- Hollow shaft of a small steering motor that drives the wave generator of a strain-wave gear.
- Datum: z = 0 at the underside of the lower bearing; the shaft stands upright.
- Bearings: two 6803 (17 x 26 x 5), from z = 0 to 5 and from 20 to 25. A spring below the lower one pushes the rotor up with 60 N.
- Magnet ring: bore 20.05, from z = 8 to 17, bonded.
- Wave generator: bore 16 with a flat 7.42 from the axis, from z = -12 to -6. It has to come off downward.
- Encoder disc: bore 17.05, standing on the upper bearing. A sensor lies at z = 31.1.
- A slowly turning tube, 12 in diameter, runs through the shaft.
- Space below ends at z = -15.
- Torque 0.54 N m peak, 1,530 rpm, greased. 1,600 a year.

With a 12 mm tube inside and 17 mm bearings outside, the wall is what remains. A bore of 13 gives the tube half a millimetre of air all round and leaves 2 mm of steel under the bearings.

C45 is turned from both ends. A collar of 20 between the bearings carries the magnet ring, and its two faces pass the 60 N from the lower bearing to the upper. Both inner rings are tight on the shaft, with 0.01 interference.

Below the bearings the shaft steps down to 16. The shoulder and a circlip hold the wave generator, so it can be taken off from the open end. A milled flat turns it. There the wall is only 0.9 thick, but the peak torque gives about 540 / (2π x 49 x 0.9) = 2 MPa of shear.

The upper end stops at z = 30.6, 0.5 short of the sensor.

The part in build123d (millimetres):

```python
"""Rotor shaft. The brief's z = 0, the underside of the lower bearing, lies here at MOTOR_Z = 182."""

import functools
from build123d import *

READ_GAP = 0.5
RING_FIT = 0.01
CLOSE = 0.02
CIRCLIPS = {6: (5.7, 0.7, 8.3, 0.8), 16: (15.2, 1, 19.6, 1.2)}  # DIN 471: groove, thickness, outside, and the land beyond the groove
SPLINE_Z = 168
GENERATOR_Z, GENERATOR_T, GENERATOR_BORE, GENERATOR_FLAT = 170, 6, 16, 7.4
HAT_Z = 179
HAT_T = 3
MOTOR_Z = HAT_Z + HAT_T
SHAFT_D = 17
SHAFT_BORE = 13
SHAFT_COLLAR_D = 20
UPPER_BEARING_Z = 202
BOARD_Z = 214
SENSOR_H = 0.9


def outline(points):
    """A closed sketch. A third number rounds that corner or, if negative, chamfers it."""
    with BuildSketch() as sketch:
        area = sum(a[0] * b[1] - a[1] * b[0] for a, b in zip(points, points[1:] + points[:1]))
        Polygon(*[p[:2] for p in (points if area > 0 else points[::-1])], align=None)
        for x, y, size in (p for p in points if len(p) > 2):
            corner = sketch.vertices().sort_by_distance((x, y, 0))[0]
            fillet(corner, size) if size > 0 else chamfer(corner, -size)
    return sketch.sketch


def turn(points, mode=Mode.ADD):
    """Revolves a profile of (radius, z) about Z."""
    revolve(Plane.XZ * outline(points), Axis.Z, mode=mode)


def block(x0, x1, y0, y1, z0, z1, mode=Mode.ADD):
    with Locations(((x0 + x1) / 2, (y0 + y1) / 2, (z0 + z1) / 2)):
        Box(abs(x1 - x0), abs(y1 - y0), abs(z1 - z0), mode=mode)


def circlip_groove(d, z):
    """Diameter, low end and high end of the groove under a hub whose face lies at z."""
    groove, thick, *_ = CIRCLIPS[d]
    return groove, z - thick - 0.1, z


def clipped_end(d, r, z):
    """The profile of a shaft's lower end, up to the hub that its circlip holds."""
    groove, low, high = circlip_groove(d, z)
    return [(r, low - CIRCLIPS[d][3], -0.3), (r, low), (groove / 2, low), (groove / 2, high), (r, high)]


ROTOR_CODE_TOP = BOARD_Z - SENSOR_H - READ_GAP


@functools.cache
def make_rotor_shaft():
    """The wave generator's hub is keyed by a flat, between a shoulder and a circlip."""
    r, bore, collar, seat, shoulder = (SHAFT_D + RING_FIT) / 2, SHAFT_BORE / 2, SHAFT_COLLAR_D / 2, (GENERATOR_BORE - CLOSE) / 2, GENERATOR_Z + GENERATOR_T
    end = clipped_end(GENERATOR_BORE, seat, GENERATOR_Z)
    with BuildPart() as shaft:
        turn([(bore, end[0][1]), *end, (seat, shoulder), (r, shoulder, -0.2), (r, MOTOR_Z + 5), (collar, MOTOR_Z + 5, -0.3), (collar, UPPER_BEARING_Z, -0.3), (r, UPPER_BEARING_Z),
              (r, ROTOR_CODE_TOP, -0.4), (bore, ROTOR_CODE_TOP)])
        block(GENERATOR_FLAT, collar, -collar, collar, SPLINE_Z - 1, shoulder, Mode.SUBTRACT)
    return shaft.part


result = make_rotor_shaft()
```
